To clamp a nozzle holder on a 3.49 mm shaft end, this part closes a four-fingered collet. Measured down from the collet's tip, its 12° cone grows from 4.8 mm to 5.4 mm at 1.4, stays at 5.4 to 3.0, and an M6 × 0.5 thread begins at 3.3; spanner flats on the threaded piece, from 5.2 to 6.7, must stay uncovered, and a fixed 7 mm ring rests on the tip. The grip has to hold 28 mN m. Spindles hang at 8 mm pitch, dealers tighten the clamp with ordinary spanners, and 600 a year are wanted.

At a friction of 0.15 and 1.75 mm radius, 28 mN m needs about 107 N of radial grip. Through a 12° cone with the same friction that is 107 × tan 20.5° = 40 N along the thread. About 1.9 mm of engaged M6 × 0.5 carries it easily.

The nut is turned from 303 stainless. Its inner cone matches the collet and narrows to 4.93 mm at the top. It stands 0.3 mm below the collet's tip, clear of the ring, and moves away from it as it tightens. At 4.9 mm high it ends just where the spanner flats begin.

The outside is 7.6 mm to suit the pitch. Six flats, 7 mm across and 4 high, give a new grip every 60° and leave 0.5 mm of wall over the thread. Round rims of 0.45 mm above and below keep the spanner from slipping off.

The model, in build123d:

```python
"""Collet nut, standing on z = 0 with its narrow end up; the collet's tip is at z = 5.2."""

from math import radians, tan
from build123d import *

FINE = 0.5  # pitch of the M6 thread
PITCH = {1.6: 0.35, 2: 0.4, 3: 0.5}
EDGE = 0.15
SLIM_D = 7.6
SLIM_AF = 7
WIDE_D = 11
WIDE_AF = 10
HOLDER_THREAD = 6
COLLET_TIP_D = 4.8
COLLET_ANGLE = 12
NUT_PLAIN = 2.45
NUTS = {"fitted": (SLIM_D, 4.9, 6, SLIM_AF, 4, 0.45, 0.3), "short": (SLIM_D, 5.5, 6, SLIM_AF, 4.5, 0.5, 0),
        "wide": (WIDE_D, 5.5, 4, WIDE_AF, 4.5, 0.5, 0.15), "taper": (SLIM_D, 5.5, 4, SLIM_AF, 4, 0.75, 0.1)}
NUT_EDGE = {"fitted": EDGE, "short": 0.3, "wide": EDGE, "taper": 0.25}


def half_section(*corners):
    """The half section of a round piece, from its corners as (diameter, z)."""
    with BuildSketch(Plane.XZ) as sketch:
        with BuildLine():
            Polyline(*[(d / 2, z) for d, z in corners], close=True)
        make_face()
    return sketch.sketch


def tap_drill(d):
    return d - PITCH.get(d, FINE)


def flats(count, across, turn=0):
    """What the spanner flats take away; unturned, one of them faces -y."""
    with BuildSketch() as sketch:
        with PolarLocations(across / 2, count, turn - 90):
            Rectangle(across / 4, across * 1.2, align=(Align.MIN, Align.CENTER))
    return sketch.sketch


def collet_cone(d):
    """How far under the collet's tip its cone is d across."""
    return (d - COLLET_TIP_D) / 2 / tan(radians(COLLET_ANGLE))


def nut_thread(kind):
    _, height, *_, proud = NUTS[kind]
    return height + proud - NUT_PLAIN


kind = "fitted"

d, height, count, across, flat_l, rim, proud = NUTS[kind]
mouth, core = COLLET_TIP_D + 2 * proud * tan(radians(COLLET_ANGLE)), tap_drill(HOLDER_THREAD)
edge = NUT_EDGE[kind]
with BuildPart() as nut:
    revolve(half_section((HOLDER_THREAD, 0), (d - 2 * edge, 0), (d, edge), (d, height - edge), (d - 2 * edge, height), (mouth, height),
                         (core, height + proud - collet_cone(core)), (core, nut_thread(kind)), (HOLDER_THREAD, nut_thread(kind))), Axis.Z)
    extrude(Plane.XY.offset(rim) * flats(count, across), flat_l, mode=Mode.SUBTRACT)

result = nut.part
```
